When air fails, a spring-driven bolt must catch a robot's raised arm, and this bracket guides the bolt so that the small cylinder behind it feels no side load. Everything counts from the bolt's axis and the cylinder's front face. The bolt is 11.92 mm in diameter, to slide in a 12 mm bore, and when out it lies between 14.5 and 50.5 mm from that face. The arm's collar rests on its tip with 90 N; the collar's edge comes to 46 mm. The cylinder is 36 mm square and held by two M5 screws on the diagonal of a 25.5 mm square. The bracket hangs from a shelf whose underside is 33 mm above the axis, by two M5 screws from above, 12 mm to each side and 28 mm from the cylinder's face. Each robot has two, so 600 a year.

Guide length is what keeps the load off the cylinder. I make the block 40 mm deep, which stops 6 mm short of the collar and leaves 25.5 mm of the bolt inside when it is out. The collar bears about 8 mm beyond the mouth, so the guide sees 90 x 33.5 / 25.5 = 118 N there, a trifle for a 12 mm bore.

The block is 36 mm wide like the cylinder, and reaches from 18 mm below the axis up to the shelf. Its two shelf threads are 12 mm deep and end well above the bore. The cylinder's threads go 14 mm into the rear face.

Milled 6061 gives square faces for cylinder and shelf in one small block. The bore is reamed, because a tight or rough guide would hold the bolt back just when it's needed, and it has a small lead-in at the cylinder's end. The outside is painted.

The part in build123d (millimetres):

```python
"""Lock bracket. Guides the lock bolt, so that the arm's weight stays off the cylinder's rod."""

from build123d import *

PX = (1, 0, 0)
PY = (0, 1, 0)
MY = (0, -1, 0)
UP = (0, 0, 1)
SIDES = (-1, 1)
PITCH = {3: 0.5, 4: 0.7, 5: 0.8, 6: 1.0, 8: 1.25, 10: 1.5}
SHELF_H = -69
LOCK_Y = -72
LOCK_H = -102
LOCK_T = 40
LOCK_W = 36
LOCK_SCREW_X = 12
LOCK_SCREW_Y = -44
LOCK_HOLES = 25.5
BOLT_D = 12


def at(point, way=UP, x=None):
    return Location(Plane(point, x_dir=x or (PY if way[0] else PX), z_dir=way))


def across_y(y):
    """Sketched in x and z; it extrudes toward -y."""
    return Plane.XZ.offset(-y)


def outline(corners, plane=Plane.XY):
    """A sketch through corners (a, b) or (a, b, radius)."""
    turning = sum(p[0] * q[1] - q[0] * p[1] for p, q in zip(corners, corners[1:] + corners[:1]))
    corners = corners if turning > 0 else corners[::-1]
    with BuildSketch() as sketch:
        Polygon(*[c[:2] for c in corners], align=None)
        for a, b, radius in (c for c in corners if len(c) > 2):
            fillet(sketch.vertices().sort_by_distance((a, b, 0))[0], radius)
    return plane * sketch.sketch


def mirrored(half):
    """The corners of one half, followed by those of the other."""
    return half + [(-c[0], *c[1:]) for c in half[::-1]]


def square(side):
    return [(side / 2 * s, side / 2 * t) for s in SIDES for t in SIDES]


def hole(points, way, d, depth):
    """Holes into a face that looks toward way."""
    with Locations(*[at(p, way) for p in points]):
        Cylinder(d / 2, depth, align=(Align.CENTER, Align.CENTER, Align.MAX), mode=Mode.SUBTRACT)


def lead_in(points, way, d, width=0.5):
    with Locations(*[at(p, way) for p in points]):
        Cone(d / 2, d / 2 + width, width, align=(Align.CENTER, Align.CENTER, Align.MAX), mode=Mode.SUBTRACT)


def blind_thread(points, way, m, depth):
    hole(points, way, m, depth)
    hole(points, way, round(m - PITCH[m], 1), depth + 2 * PITCH[m])


LOCK_SCREWS = square(LOCK_HOLES)[::3]

top = SHELF_H - LOCK_H
with BuildPart() as part:
    extrude(outline(mirrored([(LOCK_W / 2, -LOCK_W / 2, 3), (LOCK_W / 2, top)]), across_y(LOCK_T)), LOCK_T)
    hole([(0, 0, 0)], MY, BOLT_D, LOCK_T)
    lead_in([(0, 0, 0)], MY, BOLT_D)
    blind_thread([(x, 0, z) for x, z in LOCK_SCREWS], MY, 5, 14)
    blind_thread([(LOCK_SCREW_X * s, LOCK_SCREW_Y - LOCK_Y, top) for s in SIDES], UP, 5, 12)

result = part.part
```
